Behind each servo of a two-axis camera head, a plate ties the servo's supports together. In the tilt joint it also carries the pivot opposite the output. Datum: the output axis, x along the servo; the body's middle is at x -10.1.

- Supports: M3 threads on 49.5 x 10 mm about the body's middle. The servo ends 0.3 mm short of the plate.
- Pivot: an M3 threaded standoff with a plain 4.2 mm body and a knurled head to clinch into the plate, exactly on the axis, standing 2.5 mm proud outside.
- A flat lead of three 1.2 mm wires runs along one long edge on the inner face, beside the 20 mm wide servo. It must be held at two places.
- A bracket swings round the axis: at that end, stay within 21.5 mm of it.
- One design for both joints, 40 a year.
- The pivot carries about 1 N.

The pivot needs a firm seat in a thin plate, so I use 1.5 mm 5052-H32: soft enough to clinch a standoff into, and easily laser-cut. The 4.2 mm seat is drilled and reamed, because its place and fit line up the joint.

The outline is 56 x 31 mm. At 31 mm it leaves 5.5 mm beside the servo, enough for the 3.6 mm wide lead. The corners are cut 7 mm and rounded 2 mm, which keeps them about 19.7 mm from the axis; square ones would reach 23.7 mm and hit the bracket.

Slots of 4 x 2 mm, 24 mm apart, let small cable ties loop round the edge and hold the lead flat. They are on both long edges, so the plate can be fitted either face inward. Four 3.4 mm holes meet the supports. A row of five 2.4 mm holes runs along each edge.

The part in build123d (millimetres):

```python
"""Servo back plate."""

from build123d import *

ALU_T = 1.5
M2 = 2
M2_CLEAR, M3_CLEAR = 2.4, 3.4
SERVO_L = 40.4
SERVO_AX = 10.1
SERVO_HOLES = (49.5, 10)
SERVO_MID = SERVO_AX - SERVO_L / 2
EAR_HOLES = [(SERVO_MID + i * SERVO_HOLES[0] / 2, j * SERVO_HOLES[1] / 2) for i in (-1, 1) for j in (-1, 1)]
MODULE_L, MODULE_W, MODULE_CORNER = 56, 31, 7
RAIL_Y, RAIL_PITCH = 13, 8
RAIL_HOLES = [(SERVO_MID + i * RAIL_PITCH, j * RAIL_Y) for j in (-1, 1) for i in range(-2, 3)]
TIE_SLOT, TIE_SLOT_Y = (4, 2), 11.3  # in the back plate
LEAD_TIES = [SERVO_MID + i * 1.5 * RAIL_PITCH for i in (1, -1)]
CLINCH_D = 4.2
CUT = Mode.SUBTRACT


def module_outline(tapped=()):
    with BuildSketch() as outline:
        with Locations((SERVO_MID, 0)):
            Rectangle(MODULE_L, MODULE_W)
        chamfer(outline.vertices(), MODULE_CORNER)
        fillet(outline.vertices(), 2)
        for hole in RAIL_HOLES:
            with Locations(hole):
                Circle((M2 if hole in tapped else M2_CLEAR) / 2, mode=CUT)
        with Locations(*EAR_HOLES):
            Circle(M3_CLEAR / 2, mode=CUT)
    return outline.sketch


with BuildPart() as plate:
    extrude(module_outline(), ALU_T)
    Hole(CLINCH_D / 2)  # seat of the idler's M3 clinch standoff, in line with the output
    with BuildSketch():  # slots for the lead's ties, on both edges so that either face may lie inside
        with Locations(*[(x, side * TIE_SLOT_Y) for x in LEAD_TIES for side in (-1, 1)]):
            SlotOverall(*TIE_SLOT)
    extrude(amount=ALU_T, mode=CUT)

result = plate.part
```
